A gear motor's output shaft slides onto the shaft of the driven conveyor or mixer and turns it at 34 rpm, either way round. Positions are along the axis from mid-length.

- Machine shaft: 50 mm, 14 mm key to DIN 6885, M16 centre thread, entering from either end. A 2 mm circlip, an 8 mm washer and a 10 mm screw head draw it in and must stay inside.
- Gear wheel: 75 mm bore, from −44 to 8, with a key of 20 x 12 x 50 mm.
- Two ball bearings, 70 x 110 x 20 mm, with inner faces at ±60. A loose spacer fills −60 to −44.
- Two seals for 70 mm shafts, from ±88 to ±98, replaced from outside.
- Peak torque 1,550 N m; 15 kN radial at mid-length for short spells; wheel thrust 4.9 kN either way.
- Yearly need: 3,000.

Torque, a 15 kN side load and two keyways meet in a thin wall, so I chose tempered 42CrMo4, turned from tube, with ground seats.

- **Wheel seat.** It measures 75.08 mm for a 75 mm bore, so the wheel is shrunk on and the key is a second path. An 82 mm collar stops the wheel on one side and a bearing on the other.
- **Keyways on opposite sides.** Under the wheel's keyseat 4.7 mm of wall remains. With the bore's keyway below it, only 1.2 mm would.
- **Bore.** 50 H7, but 0.6 mm wider over the middle 100 mm, because the shrunk wheel narrows it there.
- **Circlip grooves.** They start 78 mm from the middle, near both ends. Circlip, washer and screw head then end at 98 mm, inside the 105 mm end.
- **Seal tracks.** They are 69.9 mm, so a bearing slides over without scoring them. Tapered ends lead new seals on: each runs down to 65.8 mm over the last 6 mm, just outside the seal. A 70 mm seal wants about 66 mm there; a short taper to 67.9 mm would be some 2 mm too wide, and the lip could catch on its edge.

CAD program (FreeCAD, mm):

```python
"""Hollow shaft."""

import FreeCAD as App
import Part
from FreeCAD import Vector

OUTPUT_BEARING = (70, 110, 20)
CLIPS = {16: (15.2, 1, 1.1, 2.2, 3.7), 22: (21, 1.2, 1.3, 2.8, 4.2), 30: (28.6, 1.5, 1.6, 3.5, 5),  # DIN 471: groove, ring, slot, back, lug
         50: (53, 2, 2.15, 4.6, 6.5), 62: (65, 2, 2.15, 5.5, 7.3), 110: (114, 4, 4.15, 9, 10.4)}  # DIN 472
KEYS = {16: (5, 5, 20, 3, 2.3), 22: (6, 6, 25, 3.5, 2.8), 28: (8, 7, 18, 4, 3.3), 30: (8, 7, 32, 4, 3.3), 50: (14, 9, None, 5.5, 3.8),
        75: (20, 12, 50, 7.5, 4.9)}  # DIN 6885: width, height, length, depth in the shaft, depth in the hub
SHIM = 1  # shim rings lie between each bearing and its circlip in the housing; the journal runs on past the bearing by as much
TRACK = 0.05
K6 = 0.005
OUTPUT_TIGHT = 0.04
BORE, HOLLOW_END, WHEEL_SEAT, COLLAR_D = 50, 105, 75, 82  # bore 50 H7 with a DIN 6885 keyway
BORE_RELIEF = [(BORE / 2, -53), (BORE / 2 + 0.3, -50), (BORE / 2 + 0.3, 50), (BORE / 2, 53)]  # the shrunk-on wheel narrows the bore here
END_CLIP_Y = 78
WHEEL_Y = (-44, 8)
OUTPUT_BEARING_Y = 60
OUTPUT_CLIP_Y = OUTPUT_BEARING_Y + OUTPUT_BEARING[2] + SHIM


def turned(profile):
    """A body of revolution about z from (radius, height) corners."""
    points = [Vector(r, 0, z) for r, z in profile]
    face = Part.Face(Part.makePolygon(points + points[:1]))
    return face.revolve(Vector(0, 0, 0), Vector(0, 0, 1), 360)


def keyseat(d, middle, angle=0):
    width, height, length, depth = KEYS[d][:4]
    x, r = d / 2 - depth, width / 2
    low, high = middle - length / 2 + r, middle + length / 2 - r
    a, b = Vector(x, -r, low), Vector(x, -r, high)
    c, e = Vector(x, r, high), Vector(x, r, low)
    outline = Part.Wire([
        Part.LineSegment(a, b).toShape(),
        Part.Arc(b, Vector(x, 0, high + r), c).toShape(),
        Part.LineSegment(c, e).toShape(),
        Part.Arc(e, Vector(x, 0, low - r), a).toShape(),
    ])
    seat = Part.Face(outline).extrude(Vector(height, 0, 0))
    return seat.rotated(Vector(0, 0, 0), Vector(0, 0, 1), angle)


def keyed_bore(d, start, end, edge=1):
    """A hub's chamfered bore with its keyway toward +x."""
    r = d / 2
    bore = turned([(0, start), (r + edge, start), (r, start + edge), (r, end - edge), (r + edge, end), (0, end)])
    width = KEYS[d][0]
    keyway = Part.makeBox(r + KEYS[d][4], width, end - start, Vector(0, -width / 2, start))
    return bore.fuse(keyway).removeSplitter()


def groove(d, start):
    """A circlip groove's corners, for a shaft's or a bore's profile."""
    floor, _, slot = CLIPS[d][:3]
    return [(floor / 2, start), (floor / 2, start + slot)]


def hollow_shaft_profile():
    journal, seat, collar = OUTPUT_BEARING[0] / 2 + K6, WHEEL_SEAT / 2 + OUTPUT_TIGHT, COLLAR_D / 2
    track = OUTPUT_BEARING[0] / 2 - TRACK
    end = [(journal, OUTPUT_CLIP_Y), (track, OUTPUT_CLIP_Y), (track, HOLLOW_END - 6), (track - 2.05, HOLLOW_END)]  # the taper leads a new seal's lip on
    return [*[(r, -y) for r, y in end[::-1]], (journal, WHEEL_Y[0] + 0.5), (seat - 0.5, WHEEL_Y[0] + 0.5), (seat, WHEEL_Y[0] + 2),
            (seat, WHEEL_Y[1]), (collar, WHEEL_Y[1]), (collar, OUTPUT_BEARING_Y), (journal, OUTPUT_BEARING_Y), *end]


OUTPUT_KEY_AT = sum(WHEEL_Y) / 2
END_GROOVES = (END_CLIP_Y, -END_CLIP_Y - CLIPS[BORE][2])

shaft = turned([(0, -HOLLOW_END), *hollow_shaft_profile(), (0, HOLLOW_END)])
shaft = shaft.cut(keyed_bore(BORE, -HOLLOW_END, HOLLOW_END, 2))
shaft = shaft.cut(turned([(0, BORE_RELIEF[0][1]), *BORE_RELIEF, (0, BORE_RELIEF[-1][1])]))
for start in END_GROOVES:  # DIN 472
    shaft = shaft.cut(turned([(0, start), *groove(BORE, start), (0, start + CLIPS[BORE][2])]))
shaft = shaft.cut(keyseat(WHEEL_SEAT, OUTPUT_KEY_AT, 180))

result = shaft.removeSplitter()
Part.show(result)
```
